Warehouse staff couple a 300 kg cart to a robot by dropping this pin through two lugs and the cart's eye, often in gloves. Depths are from the upper lug's top face, which lies 138 mm above the floor.
- Lugs: 8 mm thick with 20.5 mm holes, from 0 to −8 and from −42 to −50. The eye between them is made for a 20 mm pin.
- Pull: 460 N, or about 0.9 kN in a jerk.
- A 4 mm wire spring clip through the pin, below the lower lug, keeps it from jumping out.
- A 1.5 mm wire lanyard ties it to the robot.
- It lifts out past a steel skirt that stands 19 mm from the pin's axis.
- It gets dropped on concrete. The firm needs 100 a year.

The eye fixes the shank at 20 mm. Between the lugs' middles, 42 mm apart, a 0.9 kN jerk gives 900 × 42 / 4 = 9.5 Nm, or 12 MPa, so strength is no issue. C45 is chosen to resist dents from drops, and zinc plating to resist rust.

Everything but the clip hole is round, so the pin is turned from bar in one piece. A 28 mm head rests on the upper lug and passes the skirt with 5 mm to spare. Its 20 mm waist gives gloved fingers a hold and keeps the lanyard from slipping off.

The 4.5 mm cross hole is centred at −55, so its edge is 2.75 mm below the lower lug and the clip goes in freely. The shank ends at −68, and its last 8 mm taper to 14 mm to find the eye and the lower hole.

The part in CadQuery (millimetres):

```python
"""Hitch pin."""

import cadquery as cq

PIN_D = 20
DROP_PIN_L, KNOB_D, KNOB_L = 68, 28, 30
CLIP_HOLE = 4.5
CLIP_DROP = 55

DROP_SHANK = [(PIN_D / 2 - 3, -DROP_PIN_L), (PIN_D / 2, 8 - DROP_PIN_L), (PIN_D / 2, 0), (KNOB_D / 2, 0)]
DROP_KNOB = [(KNOB_D / 2, 4), (KNOB_D / 2 - 4, 12), (KNOB_D / 2 - 4, KNOB_L - 14), (KNOB_D / 2, KNOB_L - 6), (KNOB_D / 2, KNOB_L - 2),
             (KNOB_D / 2 - 2, KNOB_L)]

pin = (
    cq.Workplane("XZ")
    .polyline([(0, -DROP_PIN_L), *DROP_SHANK, *DROP_KNOB, (0, KNOB_L)])
    .close()
    .revolve(360, (0, 0), (0, 1))
)
clip_hole = cq.Workplane("XZ").center(0, -CLIP_DROP).circle(CLIP_HOLE / 2).extrude(KNOB_D / 2, both=True)

result = pin.cut(clip_hole)
```
